We close the back of a lift mast with a long aluminium channel, 140 mm wide with a 2 mm wall. Its top is already held. Its lower end stands 1 mm above a steel deck and needs a fixing that someone leaning on the cover with 300 N won't bend.

Take the deck's top and the inner face of the channel's back as datums, with everything symmetric about the middle.
- Deck: two M6 threads, 22 mm each side of the middle and 34 mm in front of that face.
- Cover: two M6 screws from behind, 22 mm each side and 37 mm up. Nobody can hold a nut inside.

A chain runs 68 mm in front of the face. The middle of a moving carriage comes down to 91 mm above the deck. Its side plates come down to 30 mm, and pass 81 mm from the middle on both sides. 300 a year.

One fold does the job: an angle with one leg on the deck and one behind the cover. It is cut from 6.35 mm S235 and bent once.

The thickness gives the M6 cover screws six turns of thread in the plate itself, since no nut can be held inside. It also makes the angle stiff: 300 N at 37 mm are 11 N m, and on a section 80 mm wide that is about 20 MPa.

The leg on the deck is 48 mm long, which stays 20 mm clear of the chain. Its two 6.6 mm holes lie far enough from the 8 mm inner bend for the screw heads to sit flat. The upright leg is 51 mm high, 14 mm above its threads and well under the carriage's middle. At 80 mm wide the piece passes between the carriage's side plates.

The model, in CadQuery:

```python
"""Cover foot. The deck's top is at z = 308, the inner face of the cover's back at y = 98, and the front is toward -y."""

import cadquery as cq

SIDES = (1, -1)
T6 = 6.35
BEND_R = {T6: 8}
CLEAR = {3: 3.4, 4: 4.5, 5: 5.5, 6: 6.6, 8: 9, 10: 11, 12: 13.5, 16: 17}
DECK_Z = 308
MAST_REAR = 100
COVER = (140, 30, 2)
COVER_SCREW_X = 22
COVER_SCREW_Z = 345

COVER_FOOT_SCREWS = [(s * COVER_SCREW_X, MAST_REAR - 36) for s in SIDES]
CAP_REAR = MAST_REAR - COVER[2]

r = BEND_R[T6]
bend = r + T6
top = COVER_SCREW_Z + 14

foot = (
    cq.Workplane("YZ")
    .moveTo(CAP_REAR - 48, DECK_Z)
    .lineTo(CAP_REAR - bend, DECK_Z)
    .tangentArcPoint((CAP_REAR, DECK_Z + bend), relative=False)
    .lineTo(CAP_REAR, top)
    .lineTo(CAP_REAR - T6, top)
    .lineTo(CAP_REAR - T6, DECK_Z + bend)
    .tangentArcPoint((CAP_REAR - bend, DECK_Z + T6), relative=False)
    .lineTo(CAP_REAR - 48, DECK_Z + T6)
    .close()
    .extrude(40, both=True)
)

deck_holes = (
    cq.Workplane("XY", origin=(0, 0, DECK_Z))
    .pushPoints(COVER_FOOT_SCREWS)
    .circle(CLEAR[6] / 2)
    .extrude(T6)
)
cover_holes = (
    cq.Workplane("XZ", origin=(0, CAP_REAR, 0))
    .pushPoints([(s * COVER_SCREW_X, COVER_SCREW_Z) for s in SIDES])
    .circle(6 / 2)
    .extrude(T6)
)

result = foot.cut(deck_holes).cut(cover_holes)
```
